A towing vehicle holds a robot cart by three rising pins, and each pin needs a receiver under the cart's deck. It must catch a pin that arrives 10 mm off, hold it sideways, and give its latch something to pull down on.

Heights are from the deck's underside, on the pin's axis:
- The pin is 20 mm across; its tip stops 1 mm below the deck.
- A latch 5 mm thick then swings out to 21 mm from the axis, its underside 14 mm below the deck.
- An 8 mm sensor hangs 8 mm down from the deck, 17 mm from the axis.
- The deck has three M6 threads on a 63 mm circle, 8 mm deep.
- Below, 130 mm is free, except on one side: there a crossbar of the cart starts 25 mm from the axis, its top 72 mm down.

In a hard stop the pin pushes 540 N sideways and the latch pulls 320 N down. Docking happens many times a day; 90 receivers a year.

Everything is round about the pin, so this is a turned piece. Repeated docking rubs steel on the bore, so I use S235 bar, zinc plated.

From below, a cone narrows from 44 to 20.5 mm over 16 mm. It catches a pin up to (44 − 20) / 2 = 12 mm off. Then comes a 20.5 mm bore, 10 mm long, where 540 N makes 540 / (20 × 10) = 2.7 MPa.

Above the bore a recess 44 mm wide and 14 mm deep leaves a ledge for the latch. The latch clears the wall by 1 mm, and the sensor hangs in the same recess. Recess and cone open to opposite ends, so the piece is chucked twice.

The body is 50 mm across, which leaves a 3 mm wall. A 76 x 5 mm flange takes three M6 screws on the 63 mm circle; their 10 mm heads clear the body by 1.5 mm.

CAD program (build123d, mm):

```python
"""Docking receiver. The castors have no brakes: the vehicle holds the stand while the arm works. The cone finds a pin that is 11 mm off, the bore holds it sideways,
and the pin's latch opens over the ledge behind the bore, so that the vehicle's weight holds the stand down."""

import math
from collections import namedtuple
from build123d import *

CLEARANCE = {3: 3.4, 4: 4.5, 5: 5.5, 6: 6.6, 8: 9}
SUNK_HEAD = 2.24  # ISO 10642: head over thread
DOCK_D, DOCK_L, DOCK_FLANGE_D, DOCK_FLANGE_T, DOCK_PCD = 50, 40, 76, 5, 63
DOCK_BORE, DOCK_MOUTH_D, DOCK_CONE_L, DOCK_CATCH_D, DOCK_CATCH_DEEP = 20.5, 44, 16, 44, 14
Z = Vector(0, 0, 1)
Drilled = namedtuple("Drilled", "at along d depth tap sink bore ream", defaults=(None, None, None, False))


def polar(r, angle, z=0):
    return Vector(r * math.cos(math.radians(angle)), r * math.sin(math.radians(angle)), z)


def circle_of(pcd, count, z=0, start=0):
    return [polar(pcd / 2, start + 360 * k / count, z) for k in range(count)]


def cleared(points, along, m, depth, sunk=False, bore=None):
    """Clearance holes for screws of thread m."""
    return [Drilled(Vector(p), along, CLEARANCE[m], depth, sink=round(SUNK_HEAD * m, 2) if sunk else None, bore=bore) for p in points]


def drill(holes):
    """Cuts holes into the part that is being built."""
    cutters = []
    for hole in holes:
        d = hole.tap[0] if hole.tap else hole.d
        section = [(0, 0), (d / 2, 0)]
        if hole.sink:
            section = [(0, 0), (hole.sink / 2, 0), (d / 2, (hole.sink - d) / 2)]
        if hole.bore:
            section = [(0, 0), (hole.bore[0] / 2, 0), (hole.bore[0] / 2, hole.bore[1]), (d / 2, hole.bore[1])]
        if hole.tap and hole.tap[1] < hole.depth:
            section += [(d / 2, hole.tap[1]), (hole.d / 2, hole.tap[1])]
        section += [(section[-1][0], hole.depth), (0, hole.depth)]
        cutters.append(Solid.revolve(half_section(section), 360, Axis.Z).moved(Location(Plane(hole.at, z_dir=hole.along))))
    add(cutters, mode=Mode.SUBTRACT)


def outline(points):
    """A face in XY through corners (u, v); a third number rounds that corner."""
    face = Face(Wire.make_polygon([(p[0], p[1], 0) for p in points]))
    for u, v, radius in (p for p in points if len(p) > 2):
        face = face.fillet_2d(radius, [face.vertices().sort_by_distance((u, v, 0))[0]])
    return face


def half_section(points):
    """The section (r, z) of a round piece, ready to revolve about z."""
    return outline(points).rotate(Axis.X, 90)


DOCK_HOLES = cleared(circle_of(DOCK_PCD, 3, -DOCK_FLANGE_T, 90), Z, 6, DOCK_FLANGE_T)
DOCK_SECTION = [(DOCK_CATCH_D / 2, 0), (DOCK_CATCH_D / 2, -DOCK_CATCH_DEEP), (DOCK_BORE / 2, -DOCK_CATCH_DEEP), (DOCK_BORE / 2, DOCK_CONE_L - DOCK_L), (DOCK_MOUTH_D / 2, -DOCK_L),
                (DOCK_D / 2 - 1, -DOCK_L), (DOCK_D / 2, 1 - DOCK_L), (DOCK_D / 2, -DOCK_FLANGE_T), (DOCK_FLANGE_D / 2, -DOCK_FLANGE_T), (DOCK_FLANGE_D / 2, 0)]
section = DOCK_SECTION
holes = DOCK_HOLES

with BuildPart() as piece:
    revolve(half_section(section), Axis.Z)
    if holes:
        drill(holes)

result = piece.part
```
